This part closes the rear of a clamp's air cylinder and holds its air connections. The datum is the tube's end face, on the cylinder's axis.

- Tube: 63 mm bore, 70 mm outside, with a 1.6 mm long lead-in. Seal: O-ring 58 × 2.5.
- The piston lands 8 mm inside the tube. A 22 mm sleeve on it reaches 30 mm further back, through a cushion ring of 30 mm outside diameter, 7 mm long.
- Four M8 tie rods on a 56 mm square pull the part onto the tube.
- G1/4 air port on top, with spares on two more sides.
- On the fourth side, a switch with a 26 mm probe: G3/8 between two M6 holes 35 mm apart, its tip 12 mm from the axis.
- Trapped cushion air must leave past an M6 needle screw, 24 mm long, set from the top. Its 6.9 mm head carries an O-ring, and a ring pressed in above it, 10 mm outside and 2 mm thick, stops it from being screwed right out.
- It must stay within the clamp head's 79 × 86 mm outline.
- 6 bar, 1.87 kN; 2,000 a year.

Ports on four sides and ties at the corners suit a square block: 76 mm square and 38 mm long, milled from 6061-T6 bar. Each 8.5 mm tie hole keeps 5.75 mm of metal to the outside.

A 62.9 mm spigot, 8 mm long, centres the tube and is the piston's landing. Its O-ring groove starts 2.5 mm in, past the tube's lead-in, and squeezes the cord from 2.5 to 2 mm.

The cushion bore is 27 mm wide and 33 mm deep from the spigot's face. That clears the sleeve by 3 mm and leaves a 13 mm floor. The ring's groove lies 2 mm inside the face.

All ports sit 16 mm behind the tube's end and are drilled 30 mm deep, so they break into the cushion bore. The needle's hole stands 17 mm beside the top port. A 3 mm bleed from the spigot's face meets it above the needle's seat, and below the seat it opens into the switch port. No cross hole needs plugging.

The part in build123d (millimetres):

```python
"""Rear block."""

from build123d import *

M6 = (6, 1, 5)
G1_4, G3_8 = (13.157, 1.337, 11.8), (16.662, 1.337, 15.25)  # ISO 228 pipe threads
LEAD_IN = 0.5
BREAK = 0.3
BLOCK = 76
REAR_LEN = 38
BORE = 63
TIE_PITCH = 56
TIE_CLEAR = 8.5
SPIGOT_D, SPIGOT_LEN = BORE - 0.1, 8
TUBE_GROOVE_D, TUBE_GROOVE_W, TUBE_GROOVE_AT = 59, 3.2, 2.5  # for O-ring 58 x 2.5
PORT_IN, PORT_MOUTH = 16, 1  # air ports G1/4, ISO 228
PORT_TAP, PORT_DRILL = 13, 30
SWITCH_PITCH, SWITCH_TAP, SWITCH_DRILL = 35, 9, 12  # seat of an end-of-stroke switch with a 26 mm probe
CUSHION_D, CUSHION_DEPTH = 27, 33  # from the spigot's face
RING_D, RING_W, RING_AT = 30, 7, 2  # cushion ring's groove
NEEDLE_Y = -17
NEEDLE_D = 7
KEEPER_D = 10
KEEPER_T = 2
NEEDLE_BORE, NEEDLE_TAP, NEEDLE_DRILL, NEEDLE_SEAT_D = 12, 22, 26, 3  # depths from the block's top
BLEED_Z, BLEED_D = 14, 3
TIES = [(y * TIE_PITCH / 2, z * TIE_PITCH / 2) for y in (-1, 1) for z in (-1, 1)]


def half_section(points):
    """The sketch of a turned piece, from (diameter, z) corners."""
    with BuildSketch(Plane.XZ) as section:
        with BuildLine():
            Polyline([(d / 2, z) for d, z in points], close=True)
        make_face()
    return section.sketch


def lead_in_hole(d, depth, lead=LEAD_IN):
    CounterSinkHole(d / 2, d / 2 + lead, depth, counter_sink_angle=90)


def bore(d, depth):
    Cylinder(d / 2, depth, align=(Align.CENTER, Align.CENTER, Align.MAX), mode=Mode.SUBTRACT)


def tapped_hole(thread, tap_depth, drill_depth, lead=LEAD_IN):
    lead_in_hole(thread[0], tap_depth, lead)
    bore(thread[2], drill_depth)


def facing(point, normal):
    """The place of a hole's mouth on a face that looks along normal."""
    return Plane(origin=point, z_dir=normal).location


length = REAR_LEN

half = BLOCK / 2
with BuildPart() as block:
    Box(length, BLOCK, BLOCK, align=(Align.MAX, Align.CENTER, Align.CENTER))
    chamfer(block.edges().filter_by(Axis.X), LEAD_IN)
    groove_to, mouth = TUBE_GROOVE_AT + TUBE_GROOVE_W, SPIGOT_LEN
    spigot = half_section([(0, 0), (SPIGOT_D, 0), (SPIGOT_D, TUBE_GROOVE_AT), (TUBE_GROOVE_D, TUBE_GROOVE_AT), (TUBE_GROOVE_D, groove_to),
                           (SPIGOT_D, groove_to), (SPIGOT_D, mouth - LEAD_IN), (SPIGOT_D - 1, mouth), (0, mouth)])
    revolve(Rot(Y=90) * spigot, Axis.X)
    with Locations(facing((mouth, 0, 0), (1, 0, 0))):
        lead_in_hole(CUSHION_D, CUSHION_DEPTH)
    with Locations(facing((mouth - RING_AT, 0, 0), (1, 0, 0))):
        bore(RING_D, RING_W)
    with Locations([facing((0, y, z), (1, 0, 0)) for y, z in TIES]):
        bore(TIE_CLEAR, length)
    # Air port on top, and spare ones below and on the side opposite the switch
    with Locations([facing((-PORT_IN, half * y, half * z), (0, y, z)) for y, z in ((0, 1), (1, 0), (0, -1))]):
        tapped_hole(G1_4, PORT_TAP, PORT_DRILL, PORT_MOUTH)
    # Switch seat
    with Locations(facing((-PORT_IN, -half, 0), (0, -1, 0))):
        tapped_hole(G3_8, PORT_TAP, PORT_DRILL)
    with Locations([facing((-PORT_IN, -half, z * SWITCH_PITCH / 2), (0, -1, 0)) for z in (-1, 1)]):
        tapped_hole(M6, SWITCH_TAP, SWITCH_DRILL, BREAK)
    # The cushion's air comes from the spigot's face, passes the needle and leaves by the switch port
    with Locations((-PORT_IN, NEEDLE_Y, half)):
        lead_in_hole(KEEPER_D, KEEPER_T, BREAK)
        bore(M6[0], NEEDLE_TAP)
        bore(M6[2], NEEDLE_DRILL)
        bore(NEEDLE_SEAT_D, half)
    with Locations((-PORT_IN, NEEDLE_Y, half - KEEPER_T)):
        lead_in_hole(NEEDLE_D, NEEDLE_BORE - KEEPER_T)
    with Locations(facing((mouth, NEEDLE_Y, BLEED_Z), (1, 0, 0))):
        bore(BLEED_D, mouth + PORT_IN)

result = block.part
```
